A servo motor's 76 mm square frame needs a rear end that carries a bearing and seats the encoder. Measure from the frame's end face and the shaft axis; seen from behind the motor, x runs to the right, y runs up, and angles turn from x towards y. The frame has a 66 mm bore, M4 ties at (20, 33) and each 90° on, a 3.3 mm hole at (20, -33) for a 3 mm spring pin pressed into this part, and 13 mm corner notches to keep open. A 10 × 30 × 9 bearing starts 8.5 mm inside; its outer ring slides under a 1.5 mm spring of 45 N and carries 37 N radially. The encoder seats 6 mm outside: 24.1 mm centring bore, 2.9 mm peg at radius 17, 120°, M3 screws on a 36 mm circle at 60, 160 and 310°. Its cap uses M3 screws on 61 mm at 0, 90, 180 and 285°. An M4 earth screw goes at (33.5, 18). An 8 mm shaft passes through; keep grease from the optics. Yearly need: 3,000.

The bearing seat, spigot and encoder register must share one axis, and a dozen screws need metal behind them. Die-cast A380 gives the bosses free, and turning finishes the fits from 0.5 mm of stock.

The plate is 6 mm thick at the rim and 3.5 mm in the web. An M3 thread 5.8 mm deep would break through that web, so bosses back the encoder and cap screws. A 65.98 mm spigot, 2.5 mm long, centres the shield in the frame.

The bearing seat is 30.01 mm, so the ring can slide, and 10.5 mm deep, for the 9 mm bearing and its 1.5 mm spring. Behind it a 3 mm wall closes to a 9 mm hole, 0.5 mm off the shaft all round, which keeps grease from the optics. A 23.98 mm register, 2 mm high, centres the encoder. The outline repeats the frame's notches so that a screwdriver can pass.

CAD program (build123d, mm):

```python
"""Rear shield. z = 0 is the frame's end face, and z runs to the rear.
REAR_BEARING_AT and FRAME_END_AT are distances behind the motor's front face."""

import math
from build123d import *

SQUARE = 76  # over the flats of flange and frame
FLAT = 50  # width of each flat, between the corner notches
CORNER_R, NOTCH_R = 1, 3
FLANGE_T = 8
FRAME_L = 96
REAR_T = 6  # thickness of the rear shield
REAR_BREAK = 0.4  # chamfer round the rear shield's turned face
FRAME_END_AT = FLANGE_T + FRAME_L
FIT, CLOSE_FIT = 0.02, 0.01  # the first comes off the spigot and the register; the second is added to the bearing's seat
LEAD_IN = 0.5
NOSE_R, FINE_NOSE_R = 0.4, 0.2  # turned inside corners
STOCK = 0.5  # machining stock on the die castings
DRAFT_OUT = 1.5
DRAFT_IN = 3
CAST_R, ROOT_R = 1, 0.5  # inside corners of castings and mouldings
PITCH = {3: 0.5, 4: 0.7, 5: 0.8}  # ISO metric coarse
CLEAR = {3: 3.4, 4: 4.5, 5: 5.5}
DRILL_POINT = 140
REAR_BEARING, REAR_BEARING_AT = (10, 30, 9), 95.5  # 6200-2RS
STUB_D = 8
FRAME_BORE = 66  # behind the stator
TIE_X = 20
TIE_Y = 33
PIN_AT = (TIE_X, -TIE_Y)
PIN_D = 3
SPIGOT_L, SPIGOT_T, WEB_T = 2.5, 2.5, 3.5
HUB_WALL = 3.5
SCREW_BOSS_D = 7.5
SPRING_H = 1.5
REGISTER_D, REGISTER_H, REGISTER_BORE = 24, 2, 18  # centres the encoder
BAFFLE_T, REAR_HOLE = 3, STUB_D + 1  # a wall close round the shaft parts the bearing from the optics
REAR_THREAD = 5.8
EARTH_X = 33.5
EARTH_Y = 18
BASE_PCD = 36
BASE_ANGLES = (60, 160, 310)
BASE_PEG = (17, 120)
BASE_PEG_DEPTH = 2.5
CAP_PCD = 61
CAP_ANGLES = (0, 90, 180, 285)  # uneven, so that it fits one way only


def tan(degrees):
    return math.tan(math.radians(degrees))


def polar(r, degrees):
    return (r * math.cos(math.radians(degrees)), r * math.sin(math.radians(degrees)))


def turned(point, degrees):
    """The point (x, y), turned about the origin."""
    c, s = polar(1, degrees)
    return (point[0] * c - point[1] * s, point[0] * s + point[1] * c, *point[2:])


TIE_HOLES = [turned((TIE_X, TIE_Y), 90 * k) for k in range(4)]
BASE_HOLES = [polar(BASE_PCD / 2, a) for a in BASE_ANGLES]
CAP_HOLES = [polar(CAP_PCD / 2, a) for a in CAP_ANGLES]


def shape(corners, plane=Plane.XY):
    """A sketch through corners (x, y) or (x, y, radius)."""
    with BuildSketch(plane) as sketch:
        Polygon(*[c[:2] for c in corners], align=None)
        for x, y, radius in (c for c in corners if len(c) == 3):
            fillet(sketch.vertices().sort_by_distance((x, y, 0))[0], radius)
    return sketch.sketch


def section(corners):
    """Half a section through the axis, from corners (r, z) or (r, z, radius)."""
    return shape(corners, Plane.XZ)


def drill_depth(size, thread):
    """Depth of the tap drill's full diameter under a blind thread."""
    return thread + 1.8 * PITCH[size]


def tapped_hole(size, thread):
    """A blind tapped hole from z = 0 down, with the drill's point."""
    core, deep = (size - PITCH[size]) / 2, drill_depth(size, thread)
    with BuildPart() as hole:
        revolve(section([(0, 0), (size / 2, 0), (size / 2, -thread), (core, -thread), (core, -deep), (0, -deep - core / tan(DRILL_POINT / 2))]), Axis.Z)
    return hole.part


def drilled_hole(d, depth):
    """A blind hole from z = 0 down, with the drill's point."""
    with BuildPart() as hole:
        revolve(section([(0, 0), (d / 2, 0), (d / 2, -depth), (0, -depth - d / 2 / tan(DRILL_POINT / 2))]), Axis.Z)
    return hole.part


def upstand(width, height, draft):
    """Half the section of a boss or rib on a floor at z = 0, with its draft and the radius at its root."""
    root = width / 2 + height * tan(draft)
    return [(0, -ROOT_R), (root + ROOT_R, -ROOT_R), (root + ROOT_R, 0), (root, 0, ROOT_R), (width / 2, height), (0, height)]


def boss(d, height, draft):
    with BuildPart() as round_boss:
        revolve(section(upstand(d, height, draft)), Axis.Z)
    return round_boss.part


CROSS = [turned(corner, 90 * k) for k in range(4) for corner in ((SQUARE / 2, FLAT / 2, CORNER_R), (FLAT / 2, FLAT / 2, NOTCH_R), (FLAT / 2, SQUARE / 2, CORNER_R))]
REAR_HUB_END = REAR_BEARING_AT - FRAME_END_AT
REAR_SEAT_D = REAR_BEARING[1] + CLOSE_FIT  # 30 G7: the outer ring floats
REAR_FLOOR = REAR_HUB_END + REAR_BEARING[2] + SPRING_H
REAR_POCKET = REAR_T - WEB_T
BAFFLE_Z = REAR_T - BAFFLE_T
CAP_BOSSES = [polar(CAP_PCD / 2 - 2, a) for a in CAP_ANGLES]  # they back the spigot where the cap's screws go


def rear_shield_casting():
    """As it leaves the die, parted at the face toward the frame; z = 0 is that face, finished."""
    seat, back, top, floor = -STOCK, REAR_T + STOCK, REAR_T + REGISTER_H, REAR_FLOOR - STOCK
    spigot, inner, hub, bore = FRAME_BORE / 2 + STOCK, FRAME_BORE / 2 - SPIGOT_T, REAR_BEARING[1] / 2 + HUB_WALL, REAR_BEARING[1] / 2 - STOCK
    register, recess, hole, lean = REGISTER_D / 2 + STOCK, REGISTER_BORE / 2, REAR_HOLE / 2 - STOCK, tan(DRAFT_IN)
    with BuildPart() as casting:
        with BuildSketch(Plane.XY.offset(seat)):
            add(shape(CROSS))
            Circle(inner + 1, mode=Mode.SUBTRACT)
        extrude(amount=back - seat, dir=(0, 0, 1), taper=DRAFT_OUT)
        revolve(section([
            (hole - 0.2, BAFFLE_Z), (recess - 0.2, BAFFLE_Z, CAST_R), (recess, floor),
            (bore - 0.2, floor, CAST_R), (bore + 0.2, REAR_HUB_END), (hub, REAR_HUB_END), (hub + lean * (REAR_POCKET - REAR_HUB_END), REAR_POCKET, CAST_R),
            (inner - lean * (REAR_POCKET + SPIGOT_L), REAR_POCKET, CAST_R), (inner, -SPIGOT_L), (spigot, -SPIGOT_L), (spigot + lean * SPIGOT_L, seat, CAST_R),
            (spigot + 2 * CAST_R, seat), (spigot, back), (register + lean * REGISTER_H, back, CAST_R), (register, top),
            (recess, top), (recess - 0.2, REAR_T, CAST_R), (hole, REAR_T)]), Axis.Z)
        with BuildSketch(Plane.XY.offset(REAR_POCKET + CAST_R)):
            with Locations(*BASE_HOLES):
                Circle(SCREW_BOSS_D / 2 + 0.2)
        extrude(amount=-REAR_POCKET - CAST_R - SPIGOT_L, taper=DRAFT_IN)
        with Locations(*[Location((x, y, REAR_POCKET), (180, 0, 0)) for x, y in CAP_BOSSES]):
            add(boss(SCREW_BOSS_D, REAR_POCKET + SPIGOT_L, DRAFT_IN))
    return casting.part


spigot, bore, register, c, far = (FRAME_BORE - FIT) / 2, REAR_SEAT_D / 2, (REGISTER_D - FIT) / 2, LEAD_IN, SQUARE
top = REAR_T + REGISTER_H
with BuildPart() as shield:
    add(rear_shield_casting())
    # frame seat and spigot
    revolve(section([(far, 0), (spigot, 0, NOSE_R), (spigot, c - SPIGOT_L), (spigot - c, -SPIGOT_L), (spigot - c, -2 * SPIGOT_L), (far, -2 * SPIGOT_L)]), Axis.Z, mode=Mode.SUBTRACT)
    # bearing bore, encoder register and rear face
    revolve(section([(0, REAR_HUB_END), (bore + c, REAR_HUB_END), (bore, REAR_HUB_END + c), (bore, REAR_FLOOR, FINE_NOSE_R), (REAR_HOLE / 2, REAR_FLOOR), (REAR_HOLE / 2, top),
                     (register - c, top), (register, top - c), (register, REAR_T, NOSE_R), (far, REAR_T), (far, top + 1), (0, top + 1)]), Axis.Z, mode=Mode.SUBTRACT)
    rear_face = shield.faces().filter_by(Plane.XY).sort_by_distance((0, SQUARE / 2, REAR_T))[0]
    chamfer(rear_face.outer_wire().edges(), REAR_BREAK)
    with Locations(*TIE_HOLES):
        Hole(CLEAR[4] / 2)
    with Locations((EARTH_X, EARTH_Y)):
        Hole(4 / 2)
    with Locations(PIN_AT):
        Hole(PIN_D / 2)
    with Locations((*polar(*BASE_PEG), REAR_T)):
        add(drilled_hole(PIN_D, BASE_PEG_DEPTH), mode=Mode.SUBTRACT)
    with Locations(*[(x, y, REAR_T) for x, y in BASE_HOLES + CAP_HOLES]):
        add(tapped_hole(3, REAR_THREAD), mode=Mode.SUBTRACT)

result = shield.part
```
